Clothe the right half of a dinosaur's neck, 12 sets a year. Datum is the neck's lift axis; distances are level, toward the head, and taken where each section meets the back.

The steel inside ends in 17 half hoops of square bar, 160 to 4,280 mm ahead of the axis and 200 to 390 mm apart. The rearmost is about 530 mm in half width and 1,360 mm tall, the foremost about 197 and 630. The left half meets this one on the middle plane.

The neck lifts ±8° and swings ±12°; the torso's hide ends 280 mm behind the axis. In front, the head turns ±20° and its hide starts at 4,550 mm. The hides must never touch. Cloth sleeves will bridge both gaps, each glued to a 50 mm band on the outside.

It has to feel soft, keep out rain and stand a gale of 0.56 kPa. Every kilogram near the head loads the lift drive through a 4 m lever.

Soft foam with a closed, coloured surface gives touch, rain barrier and look in one layer. With 12 identical sets a year it is cured in a two-part mould instead of being carved each time. The half is open toward the middle plane, so it comes out of the mould straight sideways.

Its inside lies on the hoops and is glued to them. The foam is 22 mm thick over most of the front half, where weight costs the drive most, and grows to 45 mm at the root, where the unsupported faces are largest.

It runs from 120 to 4,320 mm ahead of the axis. That leaves 400 mm to the torso's hide, of which swing and lift together close about 170 mm. Toward the head 230 mm remain at the back, but the neck's end leans forward below and leaves only about 110 mm at the throat. Turning takes up to 80 mm at the sides, where the gap is about 180 mm, and less further down, so that some 70 mm always stay free. Both ends are open for the steelwork.

Low ridges run along the outside, and the surface is laid in flat facets that read as scales.

The model, in CadQuery:

```python
"""Right neck skin.

The origin lies on the foundation under the belly; x runs toward the tail, y to the animal's right, z up. The neck's lift axis is at x = -2780, z = 3960.
"""

import math
from itertools import accumulate, pairwise
import cadquery as cq

BODY = [
    (-7330, 6800, -7330, 6140, 210, 0.50, 28),
    (-7030, 6650, -7210, 6000, 220, 0.50, 22),
    (-6820, 6460, -7090, 5860, 230, 0.50, 22),
    (-6610, 6190, -6960, 5715, 240, 0.50, 22),
    (-6400, 5940, -6760, 5450, 255, 0.50, 22),
    (-6130, 5700, -6490, 5150, 275, 0.50, 22),
    (-5860, 5480, -6180, 4815, 300, 0.49, 22),
    (-5525, 5280, -5810, 4510, 330, 0.48, 22),
    (-5120, 5100, -5370, 4225, 365, 0.48, 24),
    (-4655, 4930, -4870, 3960, 405, 0.48, 25),
    (-4190, 4830, -4335, 3710, 445, 0.48, 27),
    (-3655, 4750, -3735, 3510, 495, 0.48, 30),
    (-2980, 4690, -2980, 3255, 570, 0.49, 45),
    (-2500, 4645, -2500, 3030, 660, 0.49, 38),
    (-2000, 4630, -2000, 2600, 780, 0.47, 36),
]
NECK = (-7100, -2900)
RIDGES, RIDGE_HALF = ((0.04, 0.035, 0.07), (0.27, 0.045, 0.08), (0.66, 0.06, 0.075)), 420
SCALE_COUNTS = ((-6700, 30), (-3450, 24), (math.inf, 40))  # up to an x: how many lie round half a section
CAGES = {  # hoops at these x of the back's line
    "Lower neck": (-4980, -4720, -4490, -4260, -4020, -3700, -3330, -2940),
    "Upper neck": (-7060, -6760, -6560, -6360, -6150, -5930, -5700, -5450, -5200),
}


def between(rows, t):
    """The row at the fractional place t, on a smooth curve through all rows that never overshoots them."""
    k = min(int(t), len(rows) - 2)
    near = [rows[min(max(k + i, 0), len(rows) - 1)] for i in (-1, 0, 1, 2)]
    steps = [math.dist(a[:4], b[:4]) for a, b in pairwise(near)]
    t, out = t - k, []
    for values in zip(*near):
        rates = [(b - a) / h if h else None for (a, b), h in zip(pairwise(values), steps)]
        p, q = (rates[1] if r is None else 2 * r * rates[1] / (r + rates[1]) if r * rates[1] > 0 else 0 for r in (rates[0], rates[2]))
        out.append((1 + 2 * t) * (1 - t) ** 2 * values[1] + t * t * (3 - 2 * t) * values[2] + t * (1 - t) * steps[1] * ((1 - t) * p - t * q))
    return out


def row_at(x):
    """The section of the body whose top lies at x."""
    low, high = 0, len(BODY) - 1
    for _ in range(40):
        low, high = ((low + high) / 2, high) if between(BODY, (low + high) / 2)[0] < x else (low, (low + high) / 2)
    return between(BODY, low)


def spaced(table, step):
    """Rows about step(row) apart, from the first to the last."""
    out = []
    for k in range(len(table) - 1):
        count = max(1, round(math.dist(table[k][:4], table[k + 1][:4]) / math.sqrt(2) / step(between(table, k + 0.5))))
        out += [between(table, k + i / count) for i in range(count)]
    return [*out, table[-1]]


def oval_radii(high, half):
    """The two arcs of 45 degrees that make a quarter of an oval: the radius at the crown, and the one at the side."""
    spread = (high - half) / (2 * math.sqrt(2) - 2)
    return (high + half) / 2 - spread, (high + half) / 2 + spread


def oval(above, below, half, count):
    """Half an oval as count + 1 points (out, up), from its crown round to its keel."""
    fine, out, up = [(0, above)], 0, above
    drawn = [min(max(half, 0.5 * high), 1.6 * high) for high in (above, below)]  # a slimmer or flatter oval is this one, stretched
    radii = (*oval_radii(above, drawn[0]), *oval_radii(below, drawn[1])[::-1])
    for k in range(120):
        a, b, r = math.radians(1.5 * k), math.radians(1.5 * k + 1.5), radii[k // 30]
        out, up = out + r * (math.sin(b) - math.sin(a)) * half / drawn[k // 60], up + r * (math.cos(b) - math.cos(a))
        fine.append((out, up))
    run = [0, *accumulate(math.dist(a, b) ** 0.7 for a, b in pairwise(fine))]
    points, k = [fine[0]], 0
    for i in range(1, count):
        while run[k + 1] < run[-1] * i / count:
            k += 1
        f = (run[-1] * i / count - run[k]) / (run[k + 1] - run[k])
        points.append(tuple(u + f * (v - u) for u, v in zip(fine[k], fine[k + 1])))
    return [*points, (0, -below)]


def depths(row):
    """How far a section reaches above and below its widest line."""
    depth = math.dist(row[:2], row[2:4])
    return depth * (1 - row[5]), depth * row[5]


def on_row(row, up):
    """The (x, z) that lies so far above a section's widest line."""
    share = row[5] + up / sum(depths(row))
    return row[2] + (row[0] - row[2]) * share, row[3] + (row[1] - row[3]) * share


def ring(row, count, inset=0, ridges=()):
    """The right half of a section, from the back round to the belly; inset makes it smaller."""
    above, below, half = (size - inset for size in (*depths(row), row[4]))
    points = []
    for k, (out, up) in enumerate(oval(above, below, half, count)):
        x, z = on_row(row, up)
        lift = min(half, RIDGE_HALF) * sum(height * math.exp(-(((k / count - place) / width) ** 2)) for place, width, height in ridges)
        points.append((x, out + lift * min(1, 2 * out / half), z))
    return points


def scales_of(rings):
    """The triangles that lie between these half rings."""
    scales = []
    for a, b in pairwise(rings):
        i = j = 0
        while i < len(a) - 1 or j < len(b) - 1:
            if len(a) == len(b) and i == j:
                along_a = math.dist(a[i + 1], b[j]) < math.dist(a[i], b[j + 1])  # the shorter diagonal follows a fold
            else:
                along_a = (i + 1) / (len(a) - 1) < (j + 1) / (len(b) - 1)
            along_a = j == len(b) - 1 or along_a and i < len(a) - 1
            scales.append((a[i], a[i + 1] if along_a else b[j + 1], b[j]))
            i, j = i + along_a, j + (not along_a)
    return scales


def scaled_body(rings):
    """The solid through these half rings, shut flat behind and at its ends."""
    back = [r[0] for r in rings] + [r[-1] for r in rings[::-1]]
    outlines = [*scales_of(rings), back, rings[0], rings[-1][::-1]]
    faces = [cq.Face.makeFromWires(cq.Wire.makePolygon(outline, close=True)) for outline in outlines]
    return cq.Solid.makeSolid(cq.Shell.makeShell(faces))


def hollow(rings, past=-2):
    """The room inside a half shell, carried a little past its parting."""
    return scaled_body([[(r[0][0], r[0][1] + past, r[0][2]), *r[1:-1], (r[-1][0], r[-1][1] + past, r[-1][2])] for r in rings])


def neck_rings():
    """The sections of the neck, with their ridges; one lies at each end of its length of foam."""
    low, high = NECK
    rows = [row for row in spaced(BODY, lambda row: min(110, row[4] / 4 + 15)) if low + 18 < row[0] < high - 18]
    rows = [row_at(low), *rows, row_at(high)]
    return [ring(row, next(count for x, count in SCALE_COUNTS if row[0] < x), ridges=RIDGES) for row in rows]


def make_right_neck_skin():
    """The outside of the neck's foam, less the room in it, which lies on the hoops and is open toward each joint."""
    low, high = NECK
    xs = [low - 5, *CAGES["Upper neck"], *CAGES["Lower neck"], high + 5]
    room = hollow([ring(row, 20, row[6]) for row in map(row_at, xs)])
    return cq.Workplane(obj=scaled_body(neck_rings())).cut(cq.Workplane(obj=room), clean=False)


result = make_right_neck_skin()
```
